Freshly pasted wallpaper leaves the machine between two slim rollers that may touch it only on narrow rubber rings. Please design the bare roller; both are the same.

From mid-length, the bearing flanges face each other at ±278.9 mm. The rollers' axes are 20 mm apart. The rings are 3 wide and 20.2 across, so a facing pair squeezes by 0.2. They are slid on from the end and glued, and need about 2 mm of rubber under the tread. At each end an 8 mm pin is pressed in by 16 mm and runs in the bearing.

Sag must stay small beside the 0.2 squeeze. Paste drips on everything, and it is washed daily. 120 a year.

Ring size and rubber thickness leave about 16 mm for the roller, and that is a stock bar. I keep it solid. Its own weight, 8.7 N, bends it by about 0.03 mm over the span, small beside the 0.2 mm squeeze of the rings.

It is stainless 304, polished, so that dried paste wipes off between the rings. The outside stays plain from end to end: rings go on from either end, and their spacing can differ between the two rollers.

Each end is bored to 7.98 mm, 20 deep, with a drill point beyond. The pin's 16 mm press in with 4 to spare, and 4 mm of wall stands round it. At 556 long, the roller leaves 0.9 to the bearing flange at each end. Facing, drilling and boring are all lathe work.

CAD program (CadQuery, mm):

```python
"""Outlet roller."""

import cadquery as cq

PRESS = 0.02
OUTLET_D = 16
OUTLET_PIN = 8
OUTLET_L = 556
OUTLET_BORE = round(OUTLET_PIN - PRESS, 2)

bore = (
    cq.Workplane("XZ", origin=(0, 0, OUTLET_L / 2))
    .polyline([(0, 0), (OUTLET_BORE / 2, 0), (OUTLET_BORE / 2, -20), (0, -22.4)])
    .close()
    .revolve(360, (0, 0), (0, 1))
)

roller = (
    cq.Workplane("XY")
    .cylinder(OUTLET_L, OUTLET_D / 2)
    .cut(bore)
    .cut(bore.mirror("XY"))
)

result = roller
```
